Behind each corner scanner of a guide robot, a visible slot has to be closed off from the inside of the base without cutting into the scanner's view.

Take the slot's floor as z = 0; its ceiling is at z 52. x runs along the end of the robot, y inward. The end wall starts at x 20, with its outer face on y 0. The side wall's outer face is at x −35, and it ends at y 33. The scanner's axis is at (−48, −9), and its head is 43 mm in diameter. It sees 270°; the blind quarter lies between +x and +y.

The slot's floor offers two 4.5 mm holes, at (−17.7, 30.4) and (−4.2, 17.0), reached from below only. There is no load beyond a cleaning hand. We need 120 a year.

A single bend shapes the wall. A short leg carries on the line of the end wall and stops 1.5 mm before it, as an even seam. The long leg turns 45° inward and ends just short of the side wall. Both stay inside the scanner's blind quarter, and the long leg passes about 19 mm behind its head.

With hardly any load, 2 mm DC01 is enough, laser-cut, folded and powder-coated. The wing is 51.5 mm high, 0.5 mm less than the slot: two coats of 0.08 mm make it 51.66 mm, and folding may add 0.3 mm, so it still fits at 51.96 mm. At the full 52 mm it would come to 52.46 mm and force floor and ceiling apart.

The screws come from below, so a 16 mm foot folds inward, out of sight, and holds two M4 clinch nuts; 2 mm is too thin for a good M4 thread. The nuts' centres lie 7 mm from the foot's free edge. M4 clinch nuts need about that much, or the edge bulges and they hold less well; a 15 mm foot would leave them only 6 mm. The foot's fold runs square to the wall's upright bend. A relief 6 mm high separates them, and the foot stops 7 mm short of the corner so that neither bend tears the other.

CAD program (CadQuery, mm):

```python
"""Wall wing. Carries the end wall on, and turns in behind the scanner; the origin is at its bend.

Here x runs along the long leg; turned by -45 degrees about z, the part stands as it does in the slot.
"""

import math
import cadquery as cq

LEDGE_Z = 228
SLOT_TOP = 280
THIN = 2
CLINCH = {4: 5.4, 5: 6.4, 6: 8.7}  # holes for self-clinching nuts


def tan(degrees):
    return math.tan(math.radians(degrees))


WALL_END = 150
WALL_WING = 33
WALL_SEAM, WALL_GAP = 130, 1.5  # beside each scanner, the end wall meets its wing
WING_FOOT, WING_NUTS = 16, [(-34, 9), (-15, 9)]  # the nuts need 7 to the foot's free edge
WING_PLAY = 0.5  # under the slot's ceiling, for paint and folding


def fold(sheet, outer, inner):
    """Rounds a fold at its outer and inner edge, given by their midpoints; the inside radius is one thickness."""
    sheet = sheet.edges(cq.selectors.NearestToPointSelector(outer)).fillet(2 * THIN)
    return sheet.edges(cq.selectors.NearestToPointSelector(inner)).fillet(THIN)


long, short = (WALL_WING - THIN) * math.sqrt(2), (WALL_END - WALL_SEAM - WALL_GAP) / math.sqrt(2)
height = SLOT_TOP - LEDGE_Z - WING_PLAY
skew = THIN / math.sqrt(2)
inside = -THIN * tan(22.5)

wall = (
    cq.Workplane("XY")
    .polyline([(-long, 0), (0, 0), (short, short), (short - skew, short + skew), (inside, THIN), (-long, THIN)])
    .close()
    .extrude(height)
)
wall = fold(wall, (0, 0, height / 2), (inside, THIN, height / 2))

# bend relief
wall = wall.cut(cq.Workplane("XY").box(long - 4, THIN, 6, centered=False).translate((-long, 0, 0)))

foot = (
    cq.Workplane("YZ", origin=(-long, 0, 0))
    .polyline([(0, 6), (0, 0), (WING_FOOT, 0), (WING_FOOT, THIN), (THIN, THIN), (THIN, 6)])
    .close()
    .extrude(long - 7)
)
middle = (-long - 7) / 2
foot = fold(foot, (middle, 0, 0), (middle, THIN, THIN))

wing = (
    wall.union(foot)
    .copyWorkplane(cq.Workplane("XY", origin=(0, 0, THIN)))
    .pushPoints(WING_NUTS)
    .hole(CLINCH[4], THIN)
)

result = wing
```
